A status lamp sits on a board at the inner end of a fan module, but must be seen at its outer face. This part brings the light there. Datum: middle of the fans' outlet faces; x across, z up, y inward.

- Lamp at x = -7.3, y = 69 on the board's top, z = -15.15. The board slides in underneath later.
- Visible end at (-37, 16), in the face at y = -27.
- Between them, a straight hole at (-37, 16), 3.4 mm at its narrowest, from y = -27 to 57.
- It is pushed in from the inner end and must hold without tools or glue. A 1 mm steel wall, y = 56 to 57, has an eye from x = -18.15 to -15.45, z = 14.85 to 17.15. Blades turn up to y = 51.6.
- Bay roof at z = 21.
- 60 °C air, UL 94 V-0; 50,000 a year.

The route has two corners, so a straight rod will not do and a moulded one will. Clear polycarbonate, V0, comes out of a polished two-plate mould that parts along the pipe's centre line.

The pipe is round, 3.1 mm in diameter, with 0.15 mm to spare all round at the hole's narrowest. It runs straight back to y = 58.5, turns across on a 10.5 mm radius to y = 69, then drops to the lamp on a 5 mm radius, leaning 10°. The second bend is tight and will lose some light, so brightness needs a test. The foot stops 1.5 mm above the board, which lets the board slide under.

A hook beside the drop snaps through the eye in the steel wall, with a 0.8 mm barb. It ends 2 mm short of the blades. A 5.6 mm collar at the hook takes the mould's gate, out of the light's way. The visible end stands 0.4 mm proud with a rounded edge.

The model, in CadQuery:

```python
"""Light pipe. Carries the lamp's light from the board through the straight hole to the outer face; its hook snaps into the eye of the steel wall."""

from math import cos, radians, sin, tan
import cadquery as cq

FAN_L = 56
FAN_X = 21
HOLE_Z = 16
OUTER_X = FAN_X + HOLE_Z
LENS = (-OUTER_X, HOLE_Z)
FRONT_Y = -27
TRAY_T = 1
TRAY_H = 41.5
FLOOR_Z = -TRAY_H / 2
STANDOFF_L = 4
BOARD_T = 1.6
BOARD_Z = FLOOR_Z + STANDOFF_L
BOARD_TOP = BOARD_Z + BOARD_T
PIPE, LENS_PROUD, PIPE_Y, PIPE_R, COLLAR, COLLAR_X = 3.1, 0.4, 69, 10.5, 5.6, -16.4
DROP_X, DROP_R, DROP_LEAN, PIPE_FOOT = -12.5, 5, 10, BOARD_TOP + 1.5
HOOK_H, HOOK_T, HOOK_L, BARB, HOOK_PLAY = 2, 1.6, 2, 0.8, 0.15
HOOK_X = COLLAR_X + HOOK_T / 2
LAMP = (DROP_X + (HOLE_Z - PIPE_FOOT) * tan(radians(DROP_LEAN)), PIPE_Y)

x, z = LENS
flank, front, back = HOOK_X - HOOK_T, FAN_L - HOOK_PLAY, FAN_L + TRAY_T + HOOK_PLAY

# Centre line: along the fan, across to the lamp, then down to the board
lean = radians(DROP_LEAN)
setback = DROP_R * tan(radians(90 - DROP_LEAN) / 2)
lens_end = cq.Vector(x, FRONT_Y - LENS_PROUD, z)
bend_start = cq.Vector(x, PIPE_Y - PIPE_R, z)
bend_end = cq.Vector(x + PIPE_R, PIPE_Y, z)
drop_start = cq.Vector(DROP_X - setback, PIPE_Y, z)
drop_end = cq.Vector(DROP_X + setback * sin(lean), PIPE_Y, z - setback * cos(lean))
lamp_end = cq.Vector(LAMP[0] + tan(lean), PIPE_Y, PIPE_FOOT - 1)
path = cq.Wire.assembleEdges([
    cq.Edge.makeLine(lens_end, bend_start),
    cq.Edge.makeTangentArc(bend_start, cq.Vector(0, 1, 0), bend_end),
    cq.Edge.makeLine(bend_end, drop_start),
    cq.Edge.makeTangentArc(drop_start, cq.Vector(1, 0, 0), drop_end),
    cq.Edge.makeLine(drop_end, lamp_end),
])

pipe = (
    cq.Workplane("XZ", origin=(x, FRONT_Y - LENS_PROUD, z))
    .circle(PIPE / 2)
    .sweep(path)
    .faces("<Y").edges().fillet(0.3)
)

# Level foot above the lamp
below_foot = cq.Workplane("XY", origin=(DROP_X, PIPE_Y, PIPE_FOOT)).rect(20, 20).extrude(-5)
pipe = pipe.cut(below_foot)

collar = (
    cq.Workplane("YZ", origin=(COLLAR_X, PIPE_Y, z))
    .circle(COLLAR / 2)
    .extrude(HOOK_T / 2, both=True)
)

hook = (
    cq.Workplane("XY", origin=(0, 0, z))
    .polyline([(flank, PIPE_Y), (HOOK_X, PIPE_Y), (HOOK_X, back + HOOK_L), (HOOK_X + 1, back + 1), (HOOK_X + 1, back), (HOOK_X, back), (HOOK_X, front),
               (HOOK_X + BARB, front), (HOOK_X + BARB, front - 0.4), (HOOK_X - 0.4, front - HOOK_L), (flank, front - HOOK_L)])
    .close()
    .extrude(HOOK_H / 2, both=True)
)

result = pipe.union(collar).union(hook)
```
